This part centres two KF40 vacuum flanges, carries their O-ring and houses a particle screen. Heights are from the joint's mid-plane.

- Flanges: faces must stop at ±1.95 mm. Recesses are 41.2 mm in diameter, with floors at ±4.45 mm and edges broken 0.2 mm. The part drops in by hand.
- O-ring: 42 × 5 mm, centred at 0. It must stay on when the joint is open and come off by hand.
- Screen: a wire cloth disc, 38.6 mm across, from −0.2 to +0.2 mm, fixed on a retainer.
- Retainer: a 304 stainless band, 39.05 ±0.01 mm outside, 35.6 mm bore, from −3.8 to −0.2 mm. It goes in from below and must stay put without loose fasteners.
- Load: 105 N on the screen, up or down; the cloth bends over its support.
- Gas passage: at least 32 mm.
- Service: 1e-7 mbar, baked at 150 °C.
- Quantity: 3,000 a year.

The flanges set the outside: 41 mm lips with 0.2 mm of play, 2.05 mm high, and a 3.9 mm web as the metal stop. The lips' 0.2 mm root radius clears the broken recess edges.

The O-ring sits in a concave seat of 2.5 mm radius, 0.4 mm deep in the 44 mm web. Its 43.2 mm root stretches the ring 2.9%, enough to hold it on.

Inside, a 39 mm counterbore grips the retainer with about 0.05 mm of interference. That leaves a 1 mm wall at the lower lip, which widens slightly but keeps most of its play. A ledge 1.1 mm thick takes the upward load. Its bore matches the retainer's 35.6 mm, and its lower edge has a 0.3 mm radius where the cloth bends. The mouth above is 36.6 mm.

304 matches the retainer, so baking does not loosen the fit. The part is turned from hollow bar with all its fitting diameters in one chucking, which keeps lips, seat and counterbore on one axis. The upper face and mouth follow from the other end.

The model, in CadQuery:

```python
"""Ring body. Z = 0 is its lower face; the joint's mid-plane is at Z = 4 (MID_Z)."""

import cadquery as cq

HEIGHT = 8
LIP_D = 41
WEB_T = 3.9
WEB_D = 44
MOUTH_D = 36.6
MOUTH_DEPTH = 2.7  # down to the ledge over the screen
BORE = 35.6  # through the ledge and the retainer
CHAMFER = 0.2
WEB_CHAMFER = 0.1
ROOT_R = 0.2
BEND_R = 0.3  # the ledge's lower edge, which the loaded cloth bends over
SEAT_D = 43.2  # root of the O-ring's concave seat
COUNTERBORE = 39  # open to the lower face, takes the screen and the retainer
CORD = 5
CLOTH_T = 0.4  # the screen's thickness at its rim, half of it above the mid-plane
MID_Z = HEIGHT / 2
LIP_H = (HEIGHT - WEB_T) / 2
ORING_R = (SEAT_D + CORD) / 2
LEDGE_Z = HEIGHT - MOUTH_DEPTH
SHOULDER_Z = MID_Z + CLOTH_T / 2


def rims(body, d, *heights):
    """The circular edges of diameter d at those heights."""
    circles = body.edges("%CIRCLE").vals()
    return [e for e in circles for z in heights if abs(2 * e.radius() - d) < 0.01 and abs(e.Center().z - z) < 0.01]


lips = cq.Workplane("XY").circle(LIP_D / 2).extrude(HEIGHT)
web = cq.Workplane("XY", origin=(0, 0, LIP_H)).circle(WEB_D / 2).extrude(WEB_T)  # the flanges' metal stop
oring = cq.Workplane("XZ").moveTo(ORING_R, MID_Z).circle(CORD / 2).revolve(360, (0, 0, 0), (0, 1, 0))

body = lips.union(web).cut(oring)
body = body.faces(">Z").workplane().cboreHole(BORE, MOUTH_D, MOUTH_DEPTH)
body = body.faces("<Z").workplane().hole(COUNTERBORE, SHOULDER_Z)  # screen seat

body = body.newObject(rims(body, LIP_D, LIP_H, HEIGHT - LIP_H) + rims(body, COUNTERBORE, SHOULDER_Z)).fillet(ROOT_R)
body = body.newObject(rims(body, MOUTH_D, LEDGE_Z) + rims(body, BORE, LEDGE_Z)).fillet(ROOT_R)
body = body.newObject(rims(body, BORE, SHOULDER_Z)).fillet(BEND_R)
body = body.newObject(
    rims(body, LIP_D, 0, HEIGHT) + rims(body, MOUTH_D, HEIGHT) + rims(body, COUNTERBORE, 0)
).chamfer(CHAMFER)
body = body.newObject(rims(body, WEB_D, LIP_H, HEIGHT - LIP_H)).chamfer(WEB_CHAMFER)

result = body
```
